Behind the wearer's pelvis, one part carries both legs of a walking exoskeleton and passes their torque up into two spine tubes. Datum: midway between the hip axles, x across, y up; front means toward the wearer.
- Axles: 20 mm steel, pressed in from the front at x = ±110, pointing backward. Their heads, 26 x 3, must not stand out.
- Stop pins for the legs' sideways swing: 8 mm, pressed in at (±80.2, -3.1).
- Spine tubes: upright at x = ±112, inside 12 wide and 27 deep, lower ends at y = 24.5. M4 screws come through their front walls at y = 38.5 and 62.5; glue may be used too.
- Each leg brings 130 N m about the x axis.
- Weight counts, as he carries it. 10 a year.

Each tube stands almost straight above its axle, so the torque should go up there directly and not through a separate joint. I mill bar and tube ends in one piece from 32 plate: a bar of 260 × 36 with two horns that go up inside the tubes.

The horns are 11.7 × 26.7, which leaves 0.3 for glue in the 12 × 27 bore, and the whole part takes that 26.7 as its thickness. 130 N m bend a horn with 94 MPa at its root, where the corners have a radius of 6.5. 7075 carries that with much to spare. The horns end at y = 72.5, above both screws, and have M4 threads 10 deep in their front.

The axle seats have a recess of 27 × 3 in front, which takes the heads. They are reamed in one set-up with the stop pins' holes, so that both legs stop alike.

Between the hips the bar mainly ties the sides together. A window of 138 × 28 leaves two rails of 4 mm there.

The part in CadQuery (millimetres):

```python
"""Back bar."""

import math
import cadquery as cq

TIGHT = 0.02
FLANGE_Y = 62
FLANGE_T = 6
AXLE_D = 20
FRICTION_T = 1.5
ARM_H = 26
ARM_LIP = 3
HEAD_H = ARM_H + 2 * ARM_LIP
ARM_Y = FLANGE_Y + FLANGE_T + FRICTION_T + HEAD_H / 2  # the axles' height above the hips' flexing axis, from which HORN_TOP and SPINE_SCREWS count too
SPREAD = 12
SPREAD_X = 110
SPREAD_R = 30
SPREAD_PIN = 8
SPINE_X, SPINE_W, SPINE_D, SPINE_WALL = 112, 15, 30, 1.5
HORN_PLAY = 0.3  # in a bore as extruded; the glue fills it
HORN_W, HORN_TOP, HORN_ROOT = SPINE_W - 2 * SPINE_WALL - HORN_PLAY, 158, 6.5  # the back bar's horns, inside those tubes
SPINE_SCREWS = (124, 148)
BACK_BAR_L, BACK_BAR_H, BACK_BAR_T, BACK_BAR_WINDOW = 260, 36, SPINE_D - 2 * SPINE_WALL - HORN_PLAY, (138, 28)
AXLE_HEAD_H = 3
AXLE_RECESS = 27
PITCHES = {2: 0.4, 3: 0.5, 4: 0.7, 5: 0.8, 6: 1, 8: 1.25, 10: 1.5}
UPRIGHT = (True, True, False)


def polar(r, angle, centre=(0, 0)):
    return centre[0] + r * math.cos(math.radians(angle)), centre[1] + r * math.sin(math.radians(angle))


def tapped(body, points, d, depth):
    """Blind threads into the face on the body's workplane; the drill goes two pitches further."""
    return (
        body.pushPoints(points).circle(d / 2).cutBlind(depth)
        .pushPoints(points).circle(round(d - PITCHES[d], 1) / 2).cutBlind(depth + 2 * PITCHES[d])
    )


SPREAD_PINS = [(s * x, y) for s in (-1, 1) for x, y in [polar(-SPREAD_R, SPREAD / 2, (SPREAD_X, 0))]]
AXLES = [(-SPREAD_X, 0), (SPREAD_X, 0)]


def on_spines(heights, drop=0):
    return [(s * SPINE_X, y - drop) for s in (-1, 1) for y in heights]


HORN_SCREWS, HORN_THREAD = on_spines(SPINE_SCREWS, ARM_Y), 10

window = cq.Workplane("XY").box(*BACK_BAR_WINDOW, BACK_BAR_T, centered=UPRIGHT).edges("|Z").fillet(7)
horn_roots = cq.selectors.BoxSelector(
    (-SPINE_X - HORN_W, BACK_BAR_H / 2 - 1, 0), (SPINE_X + HORN_W, BACK_BAR_H / 2 + 1, BACK_BAR_T)
)

bar = (
    cq.Workplane("XY")
    .box(BACK_BAR_L, BACK_BAR_H, BACK_BAR_T, centered=UPRIGHT)
    .edges("|Z").fillet(4)
    .pushPoints(on_spines([0]))
    .box(HORN_W, HORN_TOP - ARM_Y, BACK_BAR_T, centered=(True, False, False))
    .edges("|Z").edges(horn_roots).fillet(HORN_ROOT)
    .edges("|Z and >Y").chamfer(1)
    .cut(window)
    .pushPoints(AXLES).circle(AXLE_D / 2).cutBlind(BACK_BAR_T)
    .pushPoints(AXLES).circle(AXLE_RECESS / 2).cutBlind(AXLE_HEAD_H)
    .pushPoints(SPREAD_PINS).circle((SPREAD_PIN - TIGHT) / 2).cutBlind(BACK_BAR_T)
)
bar = tapped(bar, HORN_SCREWS, 4, HORN_THREAD)

result = bar
```
